Roof of a toy car that hangs on the back when the car becomes a robot.

Datum: on the road below the front axle's middle; x left, y back, z up.

- It fills an opening with half-widths of 8.3 at y −28.5, where it begins, 11 at −16, 21.2 at −10, 30.5 at 0, 26 at 18, 21.6 at 35 and 20.3 to 20.6 from 54 to 68. The door edges beside it are at z 35.2, 40.5, 45 and 46.9, at y 0, 18, 35 and 54.
- A separate windscreen, 1.2 mm thick, lies flush from y −17.6 to 35.
- Each door has two sockets, open inwards at x 22, 3.6 wide and 2.15 high, at (y 37, z 40.8) and (61, 42.2). They carry the roof under a 20 N press.
- A link's eye, 8 wide and 5.6 across, turns at y 40.1, z 42; the deck's, 7.9 wide and 4.8 across, at y 68, z 50. The roof holds both 2 mm steel pins, 13.5 long.
- The deck folds 182°, onto the roof.
- Yearly need: 100,000.

A hand presses here, so the pegs come first. Four of them share 20 N. Each is 3 mm wide and 2 mm thick, and is loaded about 3.2 mm from the roof's edge: 5 × 3.2 / 2 = 8 MPa, which ABS carries easily. Each peg grows from a post under the skin.

The shell is injection moulded, with the parting along its rim. Round the windscreen it is 2.6 mm thick, with a recess of 1.25 mm and a ledge 4.6 mm wide to bond the pane on. Behind that I thin it to 1.6 mm, and two shallow scoops in the top leave 1.1 mm.

Two pairs of lugs hold the pins in 1.97 mm holes, formed by side pins. The rear pair stands up through the skin, because the deck's axis must lie above the roof if the deck is to fold flat onto it. A notch between them clears the deck's eye.

The rear pair's side pin is 2.57 mm across at the mouth. A groove that ended at x 7.55, just outside the lug, would leave up to about 0.4 mm of the roof's rear edge in its way, and the holes could not be moulded. So the groove runs on along the edge to x 12, where the crowned roof drops below the pin; the steel pin goes in the same way.

The part in FreeCAD (millimetres):

```python
"""Roof."""

import math
import FreeCAD as App
import Part
from FreeCAD import Vector

WALL = 1.6
LUG_DRAFT = 0.6
PLAY = 0.15  # at each side of the link's eye
BOND = 0.05
LEAD_IN = 0.3
PIN = 2
PIN_HOLE = PIN - 0.03
SPINE_Z = 14
CANOPY_HALF = 34
ROOF_ROWS = [(-33, 23.5, 2.9), (-17, 30.1, 2.9), (0, 36.8, 3), (18, 42.8, 3.6), (35, 47, 4.4), (53, 49.2, 5), (71, 49.4, 5.6)]
COWL = [(21, -10.3, 25), (30.2, -0.3), (25.7, 18)]
SCREEN_HALF = [(0, -17.6, 30), (10.7, -15.6), *COWL, (21.3, 35)]
REBATE_HALF = [*SCREEN_HALF[:2], (24, -16), (34, -1), (34, 35)]
ROOF_HALF = [(8, -28.2), (10.7, -15.6), *COWL, (21.3, 35), (20, 54, 80), (20.3, 67.7)]
ROOF_LINING_HALF = [(18, 38), (17, 54), (17.3, 63.5)]
GLASS, SCREEN_FRAME, SCREEN_LEDGE = 1.2, 2.6, 4.6
ROOF_SCOOP = [(5, 62), (7.5, 44), (14.5, 62)]
ROOF_SPINE_HALF = [(1.2, 42), (3.2, 63.5)]
ROOF_PEGS = [(37, 40.8), (61, 42.2)]  # they carry the roof in sockets of the doors
ROOF_PEG_WIDTH = 3
ROOF_PEG_THICK = 2
ROOF_PEG_X = (17.8, 24.4)
ROOF_ROOT, ROOF_LINK, ROOF_LINK_ANGLE = (19, -20), 22, 24
LINK_HALF, LINK_EYE, LINK_LUG = 4, 2.8, 2.8
DECK_PIN, DECK_EYE = (68, 50), 2.4  # the knuckle stands proud of the roof so that the deck can fold back
DECK_PIN_GROOVE = 14  # the cut for the side pin of the deck's lugs reaches this far, clear of the roof's rear edge, which is below it from x 12 on
TOP = App.Placement()
SIDE = App.Placement(Vector(0, 0, 0), App.Rotation(Vector(0, 1, 0), Vector(0, 0, 1), Vector(1, 0, 0), "ZXY"))
ROOF_PIN = (-ROOF_ROOT[1] + ROOF_LINK * math.cos(math.radians(ROOF_LINK_ANGLE)), ROOF_ROOT[0] + SPINE_Z + ROOF_LINK * math.sin(math.radians(ROOF_LINK_ANGLE)))
LUG_IN, LUG_OUT = LINK_HALF + PLAY, LINK_HALF + PLAY + LINK_LUG
ROOF_BORES = [(at, PIN_HOLE, LUG_OUT, -LUG_OUT - 1) for at in (ROOF_PIN, DECK_PIN)]


def mirrored(half):
    """A whole outline from its half."""
    return [*half, *((-p[0], *p[1:]) for p in reversed(half) if p[0])]


def flipped(points, side):
    return [(side * p[0], *p[1:]) for p in points]


def shifted(points, du, dv):
    return [(p[0] + du, p[1] + dv, *p[2:]) for p in points]


def box(u0, u1, v0, v1):
    return [(u0, v0), (u1, v0), (u1, v1), (u0, v1)]


def lobe(before, centre, radius, after):
    """Corners that lead an outline from one point anticlockwise round an eye to the next."""
    def touch(point, way):
        du, dv = point[0] - centre[0], point[1] - centre[1]
        return math.atan2(dv, du) + way * math.acos(radius / math.hypot(du, dv))

    start = touch(before, 1)
    step = (touch(after, -1) - start) % math.tau / 4
    reach = radius / math.cos(step)
    return [before, *((centre[0] + reach * math.cos(start + k * step), centre[1] + reach * math.sin(start + k * step), radius) for k in (1, 3)), after]


def sketch(plane, points, height=0, inset=0):
    """The wire of an outline, set in all round by inset."""
    spots = [Vector(p[0], p[1], 0) for p in points]
    hand = math.copysign(1, sum(a.cross(b).z for a, b in zip(spots, spots[1:] + spots[:1])))
    corners = []
    for k, spot in enumerate(spots):
        come, go = (spot - spots[k - 1]).normalize(), (spots[(k + 1) % len(spots)] - spot).normalize()
        turn = math.atan2(come.cross(go).z, come.dot(go))
        tip = spot + Vector(0, 0, hand).cross(come + go) * (inset / (1 + come.dot(go)))
        if len(points[k]) == 2:
            corners.append([tip])
            continue
        radius = max(points[k][2] - inset * hand * math.copysign(1, turn), 0.2)
        leg = radius * math.tan(abs(turn) / 2)
        corners.append([tip - come * leg, tip + (go - come).normalize() * (radius / math.cos(turn / 2) - radius), tip + go * leg])
    corners = [[plane.multVec(p + Vector(0, 0, height)) for p in corner] for corner in corners]
    edges = []
    for corner, following in zip(corners, corners[1:] + corners[:1]):
        if len(corner) == 3:
            edges.append(Part.Arc(*corner).toShape())
        if (following[0] - corner[-1]).Length > 1e-5:
            edges.append(Part.LineSegment(corner[-1], following[0]).toShape())
    return Part.Wire(edges)


def slope(degrees):
    return math.tan(math.radians(degrees))


def stack(plane, points, levels):
    """An outline lofted through levels (height, inset)."""
    return Part.makeLoft([sketch(plane, points, *level) for level in levels], True, True)


def prism(plane, points, start=-200, end=200, draft=0, inset=0):
    """An outline extruded from start to end, narrowing by the draft."""
    if draft:
        return stack(plane, points, [(start, inset), (end, inset + abs(end - start) * slope(draft))])
    return Part.Face(sketch(plane, points, start, inset)).extrude(plane.Rotation.multVec(Vector(0, 0, end - start)))


def core_pin(centre, diameter, mouth, floor, reach=0.6):
    """A bore along x with a lead-in at its mouth, carried on outward by reach."""
    r = diameter / 2
    profile = [(0, floor), (r, floor), (r, mouth - LEAD_IN), (r + LEAD_IN, mouth), (r + LEAD_IN, mouth + reach), (0, mouth + reach)]
    corners = [Vector(h, centre[0] + radius, centre[1]) for radius, h in profile]
    face = Part.Face(Part.makePolygon(corners + corners[:1]))
    return face.revolve(Vector(0, *centre), Vector(1, 0, 0), 360)


def lug(points, one, other, centre, way):
    """A plate between two x, true at centre, whose faces close in upward (way 1) or downward (way -1)."""
    low, high = sorted((one, other))
    lean = 45 * slope(LUG_DRAFT)
    corners = [Vector(x, -200, centre[1] + way * u) for u, x in [(-45, low - lean), (45, low + lean), (45, high - lean), (-45, high + lean)]]
    wedge = Part.Face(Part.makePolygon(corners + corners[:1])).extrude(Vector(0, 400, 0))
    return prism(SIDE, points).common(wedge)


def canopy(rows, outer=0, inner=-WALL):
    """A smooth, crowned panel between two heights above its rows."""
    sections = []
    for y, crown, drop in rows:
        top, bottom = ([Vector(-CANOPY_HALF, y, crown + h - drop), Vector(0, y, crown + h), Vector(CANOPY_HALF, y, crown + h - drop)] for h in (outer, inner))
        sections.append(Part.Wire([
            Part.Arc(*top).toShape(),
            Part.LineSegment(top[2], bottom[2]).toShape(),
            Part.Arc(*bottom[::-1]).toShape(),
            Part.LineSegment(bottom[0], top[0]).toShape(),
        ]))
    return Part.makeLoft(sections, True, False, False, 8)


y, z = ROOF_PIN
hinge_y, hinge_z = DECK_PIN
roof = canopy(ROOF_ROWS, 0, -SCREEN_FRAME)
for side in (1, -1):
    for peg_y, peg_z in ROOF_PEGS:
        post = box(ROOF_PEG_X[0], ROOF_PEG_X[1], peg_y - ROOF_PEG_WIDTH / 2, peg_y + ROOF_PEG_WIDTH / 2)
        roof = roof.fuse(prism(TOP, flipped(post, side), peg_z - ROOF_PEG_THICK / 2, peg_z + 3.6, draft=-LUG_DRAFT))
roof = roof.common(prism(TOP, mirrored(ROOF_HALF)))
roof = roof.cut(canopy(ROOF_ROWS, 1, -GLASS - BOND).common(prism(TOP, mirrored(REBATE_HALF), inset=-0.1)))
roof = roof.cut(prism(TOP, mirrored(SCREEN_HALF), inset=SCREEN_LEDGE))
roof = roof.cut(canopy(ROOF_ROWS, -WALL, -5).common(prism(TOP, mirrored(ROOF_LINING_HALF))))
roof = roof.fuse(canopy(ROOF_ROWS, 0.7, -1).common(prism(TOP, mirrored(ROOF_SPINE_HALF))))
roof = roof.cut(prism(TOP, box(-LUG_IN, LUG_IN, hinge_y - DECK_EYE - 1, 80)))
for side in (1, -1):
    roof = roof.cut(canopy(ROOF_ROWS, 1, -0.5).common(prism(TOP, flipped(ROOF_SCOOP, side))))
    roof = roof.fuse(lug(lobe((y - 3.6, z + 4.4), ROOF_PIN, LINK_EYE, (y + 3.6, z + 5.4)), side * LUG_IN, side * LUG_OUT, ROOF_PIN, -1))
    roof = roof.fuse(lug([*lobe((hinge_y - 1.5, hinge_z - 3), DECK_PIN, DECK_EYE, (hinge_y - 5.5, hinge_z - 1.8)), (hinge_y - 5.5, hinge_z - 3)], side * (LUG_IN + 0.05), side * LUG_OUT, DECK_PIN, 1))
    for centre in ROOF_PEGS:
        outline = shifted(box(-ROOF_PEG_WIDTH / 2, ROOF_PEG_WIDTH / 2, -ROOF_PEG_THICK / 2, ROOF_PEG_THICK / 2), *centre)
        roof = roof.fuse(stack(SIDE, outline, [(side * (ROOF_PEG_X[0] + 1), 0), (side * (ROOF_PEG_X[1] - LEAD_IN), 0), (side * ROOF_PEG_X[1], LEAD_IN)]))
link_bore, deck_bore = ROOF_BORES
roof = roof.cut(core_pin(*link_bore))
roof = roof.cut(core_pin(*deck_bore, reach=DECK_PIN_GROOVE - LUG_OUT))

result = roof.removeSplitter()
Part.show(result)
```
